- Guides a servo's lead out through the case wall, keeps dust out and stops the lead from kinking at the edge.
- Lead: flat, three cores of 1.4 mm side by side, 4.2 x 1.4 in all, threaded through before it is soldered.
- Wall: 1.15 mm thick. Datum: its outer face, and the seam at its top edge.
- Opening: a notch 5.7 mm wide and 2.6 deep, cut down from the seam; the upper half of the case closes it when the screws are driven.
- Inside, a circuit board begins 4.5 mm behind the outer face.
- Tugs and bending by hand; outdoor dust, no water.
- 100,000 a year.

The notch is open until the case closes, so the grommet can be laid in and then clamped. Its neck is 3 mm high in a 2.6 mm notch. Closing the case squeezes it by 0.4 mm, which seals the gap and grips the lead without a separate clamp. That calls for a soft material: TPE, moulded with a side core for the passage.

A flange on each side, 7 x 3.8 mm, keeps the neck from pulling through. The outer one is 1.6 mm thick and the inner 0.8, which leaves more than 2 mm to the board.

Outside, a sleeve tapers from 6.2 x 3.1 to 5.5 x 2.7 mm and ends 5.6 mm from the wall. It gets softer towards its tip, so the lead bends over a length and not at an edge. The passage starts at the lead's own size and narrows slightly outward.

CAD program (CadQuery, mm):

```python
"""Grommet. Along X, with the outer face of the end wall at 0 and the lead leaving toward -X.
Z = 0 is the middle of the neck, 1.5 below the seam; the neck is drawn unsqueezed, with its top at the seam."""

import cadquery as cq

DRAFT = 0.6
BOTTOM_WALL = 1.15
CORE_D = 1.4
GROMMET_L = 5.6
FLANGE_W, FLANGE_H, FLANGE_T, NECK_W, NECK_H = 7, 3.8, 1.6, 5.6, 3
SLEEVE_ROOT, SLEEVE_TIP = (6.2, 3.1), (5.5, 2.7)

inner = BOTTOM_WALL + 0.1
flange = cq.Sketch().rect(FLANGE_W, FLANGE_H).vertices().fillet(0.4).reset()
root = cq.Sketch().rect(*SLEEVE_ROOT).vertices().fillet(0.4).reset()
tip = cq.Sketch().rect(*SLEEVE_TIP).vertices().fillet(0.4).reset()

inner_flange = cq.Workplane("YZ").workplane(offset=inner).placeSketch(flange).extrude(0.8)
neck = cq.Workplane("YZ").rect(NECK_W, NECK_H).extrude(inner)
outer_flange = (
    cq.Workplane("YZ")
    .placeSketch(flange)
    .extrude(-FLANGE_T)
    .faces("<X")
    .edges()
    .fillet(0.25)
)
sleeve = (
    cq.Workplane("YZ")
    .placeSketch(
        root.moved(cq.Location(cq.Vector(0, 0, -FLANGE_T))),
        tip.moved(cq.Location(cq.Vector(0, 0, -GROMMET_L))),
    )
    .loft(ruled=True)
)
bore = (
    cq.Workplane("ZY", origin=(inner + 0.8, 0, 0))
    .slot2D(3 * CORE_D, CORE_D, 90)
    .extrude(GROMMET_L + inner + 0.8, taper=DRAFT)
)

result = outer_flange.union(neck).union(inner_flange).union(sleeve).cut(bore)
```
